A crank turns a wafer arm's turret through a lever, and this part connects them. Origin at the crank's pin, x toward the lever's pin.

- Both pins are 4 mm across and 45.9 mm apart. They run in bought sintered bushes, 6 mm outside and 7 mm long.
- Each pin sits in a fork with a 7.4 mm slot. The part must not rub on the forks.
- The crank's hub, 8 mm in radius, swings round below the line of the pins. Under this part its centre rises to (15.3, -1.8).
- The lever's hub, 12.5 mm in radius, comes closest with its centre at (27.6, -12.3).
- The corners at the roots of the fork slots reach (9.6, 5.7) on the crank and (28.4, 1.8) on the lever. The crank's end stop has a urethane buffer; fully squeezed, it lets the crank's corner on to (9.4, 6.1).
- Force along the line of the pins: 320 N either way, when someone pushes the arm. Normal running takes far less.
- Yearly need: 100.

A straight bar is out: the crank's hub rises to y = 6.2, across the line of the pins. The link therefore arches over it. It is milled from 6061-T6 plate, with both bush seats reamed to 6 mm in one set-up so that the pins stay parallel.

The hollow of the arch has a radius of 10.6 mm, nearly concentric with the hub at its highest. This leaves about 2.3 mm there, and the straight flank beyond it clears the lever's hub by 1.9 mm. The corners at the roots of the two forks come closer: about 1.4 mm at the lever and 0.9 mm at the crank, of which a fully squeezed stop buffer leaves 0.4 mm. A hollow of 10.3 mm about (15.3, -2.4) would keep more metal in the leg, but the link would then strike the crank's fork just before the hard stop, by a little under 0.1 mm.

An arch bends under a straight pull. Its weakest section is in the leg near the crank's pin, about 6.4 mm wide and 9.7 mm off the line. 320 N there gives 70 MPa of bending and 7 of tension, far below the alloy's yield of about 275 MPa.

The plate is 6.5 mm thick. The 7 mm bushes stand 0.25 mm proud on each side, so they touch the forks and the link doesn't. The eyes leave 1.8 mm of wall round the bushes.

The part in CadQuery (millimetres):

```python
"""Turn link."""

from math import asin, atan2, cos, degrees, dist, radians, sin
import cadquery as cq

LEAD_IN = 0.3
CRANK_OFFSET = 44.5
CRANK_R = 15.4
CRANK_ANGLE = 188
LEVER_R, LEVER_ANGLE = 22, 140
TURN_LINK_T = 6.5
TURN_LINK_APEX, TURN_LINK_KNEE, TURN_LINK_ARCH = (26.6, 18.8, 2), (12.5, 14.5, 2.5), (15.5, -2, -10.6)
EYE_R = 4.8
BUSH_D = 6


def polar(r, angle, x=0, y=0):
    return x + r * cos(radians(angle)), y + r * sin(radians(angle))


CRANK_PIN, LEVER_PIN = polar(CRANK_R, CRANK_ANGLE, -CRANK_OFFSET), polar(LEVER_R, LEVER_ANGLE)
TURN_LINK_L = dist(CRANK_PIN, LEVER_PIN)


def tangent_outline(*circles):
    """Arcs and their tangents, anticlockwise round (x, y, radius) circles; a negative radius is a hollow."""
    pairs = list(zip(circles, circles[1:] + circles[:1]))
    headings = [degrees(atan2(b[1] - a[1], b[0] - a[0]) - asin((b[2] - a[2]) / dist(a[:2], b[:2]))) for a, b in pairs]
    first = circles[0]
    sketch = cq.Workplane("XY").moveTo(*polar(first[2], headings[-1] - 90, *first[:2]))
    for (a, b), before, after in zip(pairs, headings[-1:] + headings, headings):
        sweep = (after - before) % 360 if a[2] > 0 else -((before - after) % 360)
        middle, end = [polar(a[2], before + sweep * k - 90, *a[:2]) for k in (0.5, 1)]
        sketch = sketch.threePointArc(middle, end).lineTo(*polar(b[2], after - 90, *b[:2]))
    return sketch.close()


def turn_link_outline():
    """Arched to pass over the crank's hub."""
    return tangent_outline((0, 0, EYE_R), TURN_LINK_ARCH, (TURN_LINK_L, 0, EYE_R), TURN_LINK_APEX, TURN_LINK_KNEE)


result = (
    turn_link_outline()
    .extrude(TURN_LINK_T)
    .faces(">Z")
    .workplane(origin=(0, 0, 0))
    .pushPoints([(0, 0), (TURN_LINK_L, 0)])
    .cskHole(BUSH_D, BUSH_D + 2 * LEAD_IN, 90)
)
```
